Three glass disks and two rings, 20 g in all, have to be held on a motor hub at 10,000 rpm and through a 200 g shock, which takes about 150 N. Heights count outward from the face of the outermost disk, whose bore is 20 mm. The hub has a 6 mm seat at 0.35 mm, then a 3.96 mm pilot 0.4 mm high, and takes a central M2 screw with a 6 mm head 0.5 mm thick. The drive's cover is at 1.7 mm. The rings under the disks span diameters of 20 to 23 mm, and the load should land over their middle. Four 1.5 mm holes in the hub, 6.5 mm from the axis, must stay reachable for a spanner. Yearly need: 1,000,000.

A spring keeps its force when the stack settles or warms, and a rigid cap would not. So this is a dished disc of 0.5 mm stainless spring steel 301, pierced, dished and blanked in a die and then tumbled.

The dish is 0.5 mm deep and the hub's seat stands only 0.35 mm above the disk. The screw therefore has to flex the part by 0.15 mm, which should give about 150 N; this is to be tested. The lip where the dish meets the flat rim lies near 21.5 mm diameter, over the middle of the rings. It is rounded to 0.5 mm so that it does not bite into the glass.

The 4 mm bore centres on the pilot. Four 1.6 mm holes let the spanner through, and can take balance weights afterwards. With the screw head on top the height is 1.35 mm, which leaves 0.35 mm below the cover.

The part in CadQuery (millimetres):

```python
"""Disk clamp. A dished spring: the screw draws its middle onto the hub, and the dish's rounded lip presses over the middle of the spacers.
A spanner holds the hub through its four holes, which then take the balance weights.
Drawn unflexed, with the rim's disk-side face at Z = 0; outward, toward the cover, is -Z."""

from math import cos, radians, sin
import cadquery as cq


def polar(r, angle, about=(0, 0)):
    return (about[0] + r * cos(radians(angle)), about[1] + r * sin(radians(angle)))


DISK_BORE = 20
SPACER_D = 23
CLAMP_D = 23.5
CLAMP_T = 0.5
CLAMP_DISH_H = 0.5
CLAMP_RING_D = (DISK_BORE + SPACER_D) / 2
CLAMP_DISH_D = CLAMP_RING_D - 2 * CLAMP_DISH_H
CLAMP_BORE = 4
SPANNER_D, SPANNER_HOLES = 1.5, [polar(6.5, a) for a in range(0, 360, 90)]

clamp = (
    cq.Workplane("XZ")
    .polyline([
        (0, -CLAMP_T),
        (CLAMP_DISH_D / 2, -CLAMP_T),
        (CLAMP_RING_D / 2, 0),
        (CLAMP_D / 2, 0),
        (CLAMP_D / 2, -CLAMP_T),
        (CLAMP_RING_D / 2, -CLAMP_T),
        (CLAMP_DISH_D / 2, -CLAMP_T - CLAMP_DISH_H),
        (0, -CLAMP_T - CLAMP_DISH_H),
    ])
    .close()
    .revolve(360, (0, 0), (0, 1))
    .faces(">Z")
    .edges(cq.selectors.RadiusNthSelector(0))
    .fillet(CLAMP_T)
)

holes = (
    cq.Workplane("XY")
    .circle(CLAMP_BORE / 2)
    .pushPoints(SPANNER_HOLES)
    .circle((SPANNER_D + 0.1) / 2)
    .extrude(-CLAMP_T - CLAMP_DISH_H)
)

result = clamp.cut(holes)
```
